A cable chain hangs beside a printer's mast and follows the lift carriage. This part joins the chain's moving end to the carriage. Datum: the middle of the chain's width, and the top of its end bracket.

- The chain's end bracket is 24 mm wide with a flat back. It has two M3 holes, 7.6 mm either side of the middle and 14 mm below the top.
- The carriage is an upright plate, 6 mm thick, whose near face is 44 mm to the right. M3 screws come through it, 6 and 22 mm below the top.
- A fixed guide wall stands 13 mm to the left, and this part must run past it.
- The chain's other leg hangs 35 mm behind the bracket's back.
- Load: chain and cables, under 10 N, started and stopped every few seconds at 500 mm/s.
- 200 needed a year.

With under 10 N to carry, the sizes come from the screws and the room. A flat plate behind the bracket, standing edge-on against the carriage, joins the two without a bend.

It is 6 mm thick. That leaves 1.5 mm of metal each side of the M3 threads in its right edge, and 29 mm to the chain's other leg. The threads are 7.5 mm deep, and take screws through the carriage plate. At 28 mm tall it holds both with 6 mm of edge distance.

To the left it ends 12 mm from the chain's middle, flush with the bracket, so it passes the guide wall with 1 mm to spare. The bracket's two screws go through plain 3.4 mm holes.

It is cut by laser from 6061-T6, drilled and tapped in a jig, tumbled and anodised.

The part in FreeCAD (millimetres):

```python
"""Chain arm, drawn lying on its rear face: x points right, y upright, and z toward the chain's bracket. The origin is the brief's datum, on the rear face."""

import FreeCAD as App
import Part
from FreeCAD import Vector

UP = Vector(0, 0, 1)
RIGHT = Vector(1, 0, 0)
CLEARANCE = {3: 3.4, 4: 4.5, 5: 5.5, 6: 6.6, 8: 9}
PITCH = {3: 0.5, 4: 0.7, 5: 0.8, 6: 1, 8: 1.25, 12: 1}  # M12 is the fine thread


def spot(point, way=UP):
    """A place on a face; its z points out of the face."""
    return App.Placement(Vector(*point), App.Rotation(UP, way))


def spots(points, z, way=UP):
    return [spot((x, y, z), way) for x, y in points]


def grid(xs, ys):
    return [(x, y) for x in xs for y in ys]


def pair(half, middle=0):
    return (middle - half, middle + half)


GUIDE_20 = dict(w=20, h=17.5, pitch=60, screw=5, hole=6, head=9.5, sink=8.5, top=30, gap=4.6, wide=44, long=77.5, steel=50.5, along=36, across=32, thread=5, deep=6)
THIN_T = 6
LIFT_PLATE_X = GUIDE_20["top"]
CHAIN_W = 24
CHAIN_X = -14
CHAIN_HOLES = grid(pair(7.6), (-14,))
CHAIN_ARM_H = 28
CHAIN_ARM_SCREWS = (-6, -22)


def panel(x, y, t, r):
    box = Part.makeBox(x[1] - x[0], y[1] - y[0], t, Vector(x[0], y[0], 0))
    corners = [e for e in box.Edges if e.BoundBox.ZLength > t / 2]
    return box.makeFillet(r, corners)


def bores(shape, d, places, depth):
    drill = Part.makeCylinder(d / 2, depth, Vector(0, 0, -depth))
    return shape.cut([drill.transformed(place.toMatrix()) for place in places])


def clearance(shape, m, places, depth):
    return bores(shape, CLEARANCE[m], places, depth)


def tapped(shape, m, places, depth, blind=False):
    """A blind thread is drilled three pitches deeper."""
    shape = bores(shape, m, places, depth)
    if blind:
        shape = bores(shape, round(m - PITCH[m], 1), places, depth + 3 * PITCH[m])
    return shape


plate = panel((-CHAIN_W / 2, LIFT_PLATE_X - CHAIN_X), (-CHAIN_ARM_H, 0), THIN_T, 2)
plate = clearance(plate, 3, spots(CHAIN_HOLES, THIN_T), THIN_T)
plate = tapped(plate, 3, [spot((LIFT_PLATE_X - CHAIN_X, s, THIN_T / 2), RIGHT) for s in CHAIN_ARM_SCREWS], 7.5, blind=True)

result = plate
Part.show(result)
```
